- Job: floor of the RF matching box on a plasma chamber's lid, and earth for the coils below it.
- Need: 360 a year. Indoors, fan-cooled.
- Origin: the chamber's axis, on top of the coil housing, a 580 square shell with 110 corner radii on which the floor lies.
- The box's walls stand on it: outside x = ±292, y = -335 to 380, with 3.9 corner radii.
- Four M8 rods at (±275, ±275) pull the lid together through it. Those at (-275, -275) and (275, 275) have 12 mm shanks.
- Live coil leads, 8 mm square, rise at (100, -40) and (215, -40). The coils' other ends are earthed at (60, 40), M4 screw, and (175, 40), M8 stud.
- Two capacitor drives take M5 screws at y = 135: x = 62, 138, 177 and 253.
- An RF input unit has 10 mm pins at (-170, -270) and (-60, -200).
- A gas line at (0, 0) has a 14.3 thread above a 19 shoulder, which must be held down.
- Cooling air passes between housing and box.

The rods stand outside the housing's rounded corners, about 24 mm from its wall, so the floor has to be a stiff plate and not a sheet. It also needs enough depth for threads. Plate of 9.53 mm gives both: an M5 screw finds nearly two diameters of thread.

5052 aluminium conducts the coils' return current and can be welded to the walls. The outline, 584 x 715, and the larger holes are laser cut. The M4 screw's 4.5 hole and the 4.2 cores of the M5 threads are less than half as wide as the plate is thick, too fine for a clean laser cut, so they are drilled. The few threads are tapped afterwards. There are no bends.

The live leads pass through 36 mm holes, which leaves more than 12 mm from the corners of an 8 mm bar to earth. The gas line's hole is 16: it clears the thread and holds the 19 shoulder down. Two rod holes are 9 mm, and the two for the thicker shanks 12.5. Six 40 mm holes in the rear left quarter let the cooling air through.

CAD program (build123d, mm):

```python
"""Match floor. Here z is measured from the room's floor: the top of the coil housing, the brief's origin, is at z = 1520."""

import math
from build123d import *

ADD, CUT = Mode.ADD, Mode.SUBTRACT
UP = (0, 0, 1)
RIGHT = (1, 0, 0)


def facing(out, *points):
    """Places on a face, with z along out; on a wall their y points up."""
    across = RIGHT if out[2] else Vector(UP).cross(Vector(out))
    return [Plane(point, across, out).location for point in points]


def spread(frames, places):
    return [frame * place for frame in frames for place in places]


def series(first, pitch, count):
    return [first + pitch * k for k in range(count)]


def both(half, middle=0):
    return middle - half, middle + half


SHEET = 1.9
ALLOY_BEND = 2
FOLD = SHEET + ALLOY_BEND
PLATE_10 = 9.53
PLATE_13 = 12.7
CLEAR = {4: 4.5, 5: 5.5, 6: 6.6, 8: 9, 10: 11, 12: 13.5, 16: 17.5, 24: 26}
COIL_STEP = 10
LEAD_Y = 40
FACE_SEAL_D = 14.29
OUTER_COIL, INNER_COIL = (215, 2), (100, 2)  # radius and turns: 3.5 and 1.3 uH
HOUSING_TOP = 1520
MATCH_AIR_HOLES = [(x, y) for x in (-100, -40) for y in series(90, 60, 3)]
MATCH_X, MATCH_Y, MATCH_Z = both(292), (-335, 380), (HOUSING_TOP + PLATE_10, 1762)
END_STUD, COIL_SCREW = facing(UP, *[(radius - 2 * turns * COIL_STEP, LEAD_Y, MATCH_Z[0]) for radius, turns in (OUTER_COIL, INNER_COIL)])  # they earth the coils' inner ends
TIE_SCREWS = facing(UP, *[(x, y, MATCH_Z[0]) for x in both(275) for y in both(275)])
LID_POSTS = TIE_SCREWS[::3]
LID_POST_SHANK = 12
CAPACITORS = [Pos(r, -LEAD_Y, MATCH_Z[0]) for r, _ in (OUTER_COIL, INNER_COIL)]
CAPACITOR_FOOT = 175
CAPACITOR_SCREWS, LEAD_HOLE = facing(UP, *[(x, CAPACITOR_FOOT, 3) for x in both(38)]), 36
INPUT_PINS = facing(UP, (-170, -270, MATCH_Z[0]), (-60, -200, MATCH_Z[0]))


def filleted(points, radii, closed):
    """A wire through the points, with each corner rounded by its radius."""
    points, stops = [Vector(p) for p in points], []
    for k, (p, r) in enumerate(zip(points, radii)):
        if not r or not closed and k in (0, len(points) - 1):
            stops.append([p])
            continue
        a, b = (points[k - 1] - p).normalized(), (points[(k + 1) % len(points)] - p).normalized()
        half = math.acos(a.dot(b)) / 2
        stops.append([p + a * (r / math.tan(half)), p + (a + b).normalized() * (r / math.sin(half) - r), p + b * (r / math.tan(half))])
    edges = []
    for k, stop in enumerate(stops):
        if len(stop) == 3:
            edges.append(Edge.make_three_point_arc(*stop))
        onward = stops[(k + 1) % len(stops)][0]
        if (closed or k + 1 < len(stops)) and (onward - stop[-1]).length > 1e-6:
            edges.append(Edge.make_line(stop[-1], onward))
    return Wire(edges)


def outline(*corners):
    """A sketch with corners (u, v) or (u, v, radius)."""
    if sum(a[0] * b[1] - a[1] * b[0] for a, b in zip(corners, corners[1:] + corners[:1])) < 0:
        corners = corners[::-1]
    return Face(filleted([c[:2] for c in corners], [c[2] if len(c) > 2 else 0 for c in corners], True))


def rect(us, vs, r=0):
    return outline((us[0], vs[0], r), (us[1], vs[0], r), (us[1], vs[1], r), (us[0], vs[1], r))


def disc(d, u=0, v=0):
    return Face(Wire.make_circle(d / 2, Plane((u, v, 0))))


def prism(axis, sketches, span, mode=ADD):
    """Extrudes over a span of the axis. Sketches are in (y, z) for x, (x, z) for y and (x, y) for z."""
    low, high = sorted(span)
    plane = {"x": Plane.YZ.offset(low), "y": Plane.XZ.offset(-high), "z": Plane.XY.offset(low)}[axis]
    faces = [plane * face for sketch in (sketches if isinstance(sketches, list) else [sketches]) for face in sketch.faces()]
    extrude(faces, amount=high - low, dir=plane.z_dir, mode=mode)


def block(xs, ys, zs, mode=ADD, r=0):
    prism("z", rect(xs, ys, r), zs, mode)


def drill(places, d, depth, start=0):
    """Holes under the places, from start to depth."""
    extrude([place * Pos(0, 0, -depth) * disc(d) for place in places], amount=depth - start, mode=CUT)


span, coils = (HOUSING_TOP, MATCH_Z[0]), (OUTER_COIL, INNER_COIL)
with BuildPart() as floor:
    block(MATCH_X, MATCH_Y, span, r=FOLD)
    prism("z", [disc(LEAD_HOLE, r, -LEAD_Y) for r, _ in coils], span, CUT)
    drill([COIL_SCREW], CLEAR[4], PLATE_10)
    drill([END_STUD], 8, PLATE_10)
    prism("z", [disc(math.ceil(FACE_SEAL_D) + 1), *[disc(40, *hole) for hole in MATCH_AIR_HOLES]], span, CUT)  # gas line and cooling air
    drill(TIE_SCREWS, CLEAR[8], PLATE_10)
    drill(LID_POSTS, LID_POST_SHANK + 0.5, PLATE_10)
    drill(INPUT_PINS, 10.3, PLATE_10)
    drill(spread(CAPACITORS, CAPACITOR_SCREWS), 5, PLATE_13)

result = floor.part
```
